The front housing of a 42 mm stepping motor closes the stator, centres the front bearing and passes the thrust of a ball screw, 330 N either way, to a mounting plate. Measured forward from the stator's end face, the plate's face is at 8 mm; it takes a 22 mm pilot 2 mm long and M3 screws on a 31 mm square, which enter 3.5 mm. Four M3 tie screws come through the stator from behind in line with them and also enter 3.5 mm. The stator is 42 mm square with a 26 mm bore, in which a rotor runs with a 0.05 mm gap, starting 2.6 mm behind the face. Windings stand 4 mm proud in an octagonal insulator, which reaches from 14 mm off the axis to 19 mm at its flats and 20.3 mm at its corners. The bearing, 22 mm across, spans from 2.1 mm behind the face to 4.9 mm in front. An M15 x 0.5 adjusting ring, put in from inside, presses on it; its 21.5 mm flange ends 6.2 mm ahead. For 2,000 stages a year, plus a motor range of tens of thousands.

The volume of the motor range pays for a die, so the bell is cast in A380 with 1.5° of draft outside and 3° in the winding room. That room is 5 mm deep, 1 mm more than the windings need, and leaves a 3 mm floor.

What decides the air gap is turned after casting. A 25.99 mm spigot, 1.5 mm long, centres the bell in the stator's bore, and the bearing seat is 22.01 mm, a close sliding fit. The spigot keeps 2 mm of wall round the seat. The seat ends 6.5 mm in, which leaves 0.3 mm in front of the ring's flange for adjustment.

From there an M15 x 0.5 thread runs 3.5 mm to the end of the 21.98 mm pilot. Thrust toward the front goes through this thread.

Four M3 threads run right through the 8 mm body. Motor screws use the front 3.5 mm and tie screws the rear 3.5 mm, with 1 mm between their tips.

The model, in CadQuery:

```python
"""Front bell."""

import math
import cadquery as cq

EDGE = 0.3
WIDTH = 42
NEMA_SQUARE, PILOT_D, PILOT_H = 31, 22, 2  # NEMA 17 face
BEARING_D = 22  # 608
SEAT_D = BEARING_D + 0.01
FRONT_BELL_H = 8
BELL_CORNER_D, BELL_DRAFT, CORE_DRAFT = 54, 1.5, 3
ROOM_APOTHEM, ROOM_DEPTH, ROOM_R, CAST_R = 19.3, 5, 2, 0.8  # room for the end turns
HUB_D, SPIGOT_D, SPIGOT_H, SPIGOT_RELIEF = 26.8, 25.99, 1.5, 0.25  # the spigot centres the bell in the stator's bore
PILOT_FIT_D, PILOT_Z, MOUTH_EDGE = PILOT_D - 0.02, FRONT_BELL_H + PILOT_H, 0.5
FRONT_SEAT_Z = 6.5
POLES = 8
POLE_ANGLE = 360 / POLES
RING_THREAD = 15


def grid(across, along):
    return [(i * across / 2, j * along / 2) for i, j in ((-1, -1), (1, -1), (1, 1), (-1, 1))]


def lean(height, draft):
    return height * math.tan(math.radians(draft))


def turned(*profile):
    """A solid of revolution about z from (diameter, z) corners."""
    return (
        cq.Workplane("XZ")
        .polyline([(d / 2, z) for d, z in profile])
        .close()
        .revolve(360, (0, 0, 0), (0, 1, 0))
    )


MOTOR_HOLES = grid(NEMA_SQUARE, NEMA_SQUARE)


def motor_outline(corner_d, inset=0.0):
    """The 42 mm square with turned corners."""
    return (
        cq.Sketch()
        .rect(WIDTH - 2 * inset, WIDTH - 2 * inset)
        .circle(corner_d / 2 - inset, mode="i")
    )


def octagon(apothem, radius):
    corner_r = apothem / math.cos(math.pi / POLES)
    return cq.Sketch().regularPolygon(corner_r, POLES, POLE_ANGLE / 2).vertices().fillet(radius)


def drafted(low, high, height):
    """A solid between two outlines, the low one at z = 0."""
    return (
        cq.Workplane("XY")
        .placeSketch(low, high.moved(cq.Location(cq.Vector(0, 0, height))))
        .loft(ruled=True)
    )


def bell_body(height):
    """The drafted outside of the bell."""
    return drafted(
        motor_outline(BELL_CORNER_D),
        motor_outline(BELL_CORNER_D, lean(height, BELL_DRAFT)),
        height,
    )


def bell_room():
    """The ring-shaped room for the end turns, between rim and hub."""
    hub = turned((0, 0), (HUB_D, 0), (HUB_D + 2 * lean(ROOM_DEPTH, CORE_DRAFT), ROOM_DEPTH), (0, ROOM_DEPTH))
    return (
        drafted(
            octagon(ROOM_APOTHEM, ROOM_R),
            octagon(ROOM_APOTHEM - lean(ROOM_DEPTH, CORE_DRAFT), ROOM_R),
            ROOM_DEPTH,
        )
        .cut(hub)
        .faces(">Z")
        .edges()
        .fillet(CAST_R)
    )


def bell(height):
    """The bell's rim, floor, hub and spigot."""
    return (
        bell_body(height)
        .cut(bell_room())
        .cut(cq.Workplane("XY").circle(HUB_D / 2 + 1).extrude(SPIGOT_RELIEF))
        .union(turned((0, -SPIGOT_H), (SPIGOT_D - 2 * EDGE, -SPIGOT_H), (SPIGOT_D, EDGE - SPIGOT_H), (SPIGOT_D, SPIGOT_RELIEF), (0, SPIGOT_RELIEF)))
    )


def bearing_seat(depth):
    return turned((0, -SPIGOT_H), (SEAT_D + 2 * EDGE, -SPIGOT_H), (SEAT_D, EDGE - SPIGOT_H), (SEAT_D, depth), (0, depth))


front = (
    bell(FRONT_BELL_H)
    .union(turned((0, FRONT_BELL_H), (PILOT_FIT_D, FRONT_BELL_H), (PILOT_FIT_D, PILOT_Z - EDGE), (PILOT_FIT_D - 2 * EDGE, PILOT_Z), (0, PILOT_Z)))
    .cut(bearing_seat(FRONT_SEAT_Z))
    .cut(turned((0, 0), (RING_THREAD, 0), (RING_THREAD, PILOT_Z - MOUTH_EDGE), (RING_THREAD + 2 * MOUTH_EDGE, PILOT_Z), (0, PILOT_Z)))  # M15 x 0.5
    .cut(cq.Workplane("XY").pushPoints(MOTOR_HOLES).circle(3 / 2).extrude(PILOT_Z))  # M3 through: motor screws from the front, tie screws from behind
)

result = front
```
